- Upper long edge of a robot's box frame; it carries one end of the sonar's bridge. Two a year.
- Datum: the middle of its top outer edge. Sizes run along (x), inward, and down.
- Corner posts stand inside the ends, tapped M3 at x ±190, 10.5 down.
- A side panel lies flat against the outside, with M3 screws at x ±178, 6.5 down.
- From above come M3 screws of the bridge at x ±35 and of the lid's corners at x ±189, all 13.5 inward.
- End rails close the frame at x ±202. The bridge's flanges begin 23.5 inward.
- Worst load: 104 N down, shared by the two bridge screws, when a hand leans on that side.
- The panel and lid come off often.

Screws arrive from above and from the side, which calls for an angle. I take 20 x 20 x 2 in 6063, sawn to 403 mm, so that it lies between the end rails' upright legs with half a millimetre at each end. It goes in first, since their top legs lie over its ends.

Resting on posts 380 mm apart, it bends with 52 N x 155 mm = 8,060 N mm. At the bridge screw's hole the section has about 195 mm³, so the stress is 41 MPa, and there is no case for a heavier angle. The 20 mm top leg stays 3.5 short of the bridge's flanges.

Panel and lid are unscrewed often, and 2 mm of aluminium is thin for threads. Their four places and the bridge's two get 4.2 mm holes for steel clinch nuts. The two post screws are countersunk from outside, so that the panel lies flat over them. The rail is symmetrical, and serves either side.

The part in CadQuery (millimetres):

```python
"""Long rail."""

import cadquery as cq

PLATE_T = 2
PANEL_T = 1
CLEAR = {3: 3.4, 4: 4.5, 5: 5.5}  # clearance holes, ISO 273
SUNK_D = 2.24 * 3  # countersink for M3, ISO 10642
CLINCH_D = 4.2
BOX_L, BOX_W, BOX_Z, BOX_H = 410, 260, 193, 245
TOP_Z = BOX_Z + BOX_H
LAP = 0.5  # play of the side panels under the end panels' returns
FRAME_L, FRAME_W = BOX_L - 2 * PANEL_T, BOX_W - 4 * PANEL_T - 2 * LAP
SIDE_SCREW_X = 178
SCREW_INSET = 11.5
PANEL_SCREW_ZS = (BOX_Z + SCREW_INSET, TOP_Z - SCREW_INSET)
LID_T = 3
LID_Z = TOP_Z - LID_T
LID_CORNER_SCREWS = [(i * 189, j * 114) for i in (-1, 1) for j in (-1, 1)]
ANGLE_W = 20
POST_MID = BOX_Z + BOX_H / 2
POST_SCREW_X, POST_SCREW_DZ = 190, 107
BRIDGE_SCREWS = [(x, y) for x in (-35, 35) for y in (-114, 114)]
SIDES = (-1, 1)


def angle_section(a, b, t, plane):
    """A stock angle with its heel at the origin; the signs of the legs say where they point."""
    ta, tb = t * a / abs(a), t * b / abs(b)
    points = [(0, 0), (a, 0), (a, tb), (ta, tb), (ta, b), (0, b)]
    return cq.Workplane(plane).polyline(points).close()


POST_X = FRAME_L / 2 - PLATE_T
LONG_RAIL_L, LONG_RAIL_Z = 2 * POST_X - 1, LID_Z - PLATE_T

rail = (
    angle_section(-ANGLE_W, -ANGLE_W, PLATE_T, "YZ")
    .extrude(LONG_RAIL_L / 2, both=True)
    # upright leg, drilled from its outer face; points are (z, x)
    .copyWorkplane(cq.Workplane("ZX"))
    .pushPoints([(PANEL_SCREW_ZS[1] - LONG_RAIL_Z, i * SIDE_SCREW_X) for i in SIDES])
    .hole(CLINCH_D)
    .copyWorkplane(cq.Workplane("ZX"))
    .pushPoints([(POST_MID + POST_SCREW_DZ - LONG_RAIL_Z, i * POST_SCREW_X) for i in SIDES])
    .cskHole(CLEAR[3], SUNK_D, 90)
    # flat leg, drilled from the top
    .copyWorkplane(cq.Workplane("XY"))
    .pushPoints([(x, y - FRAME_W / 2) for x, y in BRIDGE_SCREWS + LID_CORNER_SCREWS if y > 0])
    .hole(CLINCH_D)
)

result = rail
```
